Design the seat plate for a 300 g stereo camera on a research quadrotor. The pilot fits the camera by hand before each flight.

Datum: the axis of the camera's screw, y forward, on the plate's upper face.

- Camera: base 124 x 26 mm, its 1/4-20 socket at the middle. It stands on a rubber pad 1.5 mm thick, 44 x 22 mm, centred on the screw.
- The screw comes from below and has a 4.5 mm neck behind its thread. It must not fall out when the camera is off.
- Its wheel is 35 mm across and must stay within reach from the front.
- Three M3 posts below, at (-18, -16), (18, -16) and (0, -36), take M3 cap screws with heads 5.5 mm across and 3 mm high.
- The camera must face straight ahead without measuring.
- Load: 18 N on the camera, down at its middle or level 15 mm above its base.

One is made a year.

Three posts and one camera base define a small five-sided plate, so I mill it from 3 mm phenolic laminate and drill it. The outline is a band drawn round circles of 6 mm radius at the posts and the two front corners. That leaves 4.4 mm of wall round each 3.2 mm post hole. The front edge stops at y = 13 mm, level with the camera's face, and the wheel stands out 4.5 mm beyond it for the fingers.

The centre hole is tapped 1/4-20. It carries no load; the screw's thread has to be turned through it, and the neck then runs free, so the screw stays captive.

The front post screws also align the camera. Their heads stand 1.5 mm above the pad, with their front edges at y = -13.25 mm, and the camera's back is set against both.

Pressing down 16 mm ahead of the front posts, 18 N makes 288 N mm. Level, 18 mm above the middle of the plate's thickness, it makes 324 N mm: about 5 MPa across the two holes.

The part in CadQuery (millimetres):

```python
"""Camera plate. The heads of its two front screws stand above the pad, and square the camera's back to the craft.
Drawn up from its lower face at z = 0; the brief's datum, on the upper face, is at z = 3."""

import cadquery as cq

BOARD_HOLE = 3.2
CAMERA_DEPTH = 26
CAMERA_POST_X, CAMERA_POST_BACK, CAMERA_STAY_BACK = 18, 16, 36
CAMERA_PLATE_T, CAMERA_PLATE_R = 3, 6
TRIPOD_D = 6.35

CAMERA_PLATE_HOLES = [(-CAMERA_POST_X, -CAMERA_POST_BACK), (0, -CAMERA_STAY_BACK), (CAMERA_POST_X, -CAMERA_POST_BACK)]  # from the camera screw
CAMERA_PLATE_CORNERS = CAMERA_PLATE_HOLES + [(s * CAMERA_POST_X, CAMERA_DEPTH / 2 - CAMERA_PLATE_R) for s in (1, -1)]

result = (
    cq.Workplane("XY")
    .polyline(CAMERA_PLATE_CORNERS)
    .close()
    .offset2D(CAMERA_PLATE_R)
    .extrude(CAMERA_PLATE_T)
    .faces(">Z")
    .workplane(origin=(0, 0, CAMERA_PLATE_T))
    .hole(TRIPOD_D)  # 1/4-20, which only keeps the screw captive
    .pushPoints(CAMERA_PLATE_HOLES)
    .hole(BOARD_HOLE)
)
```
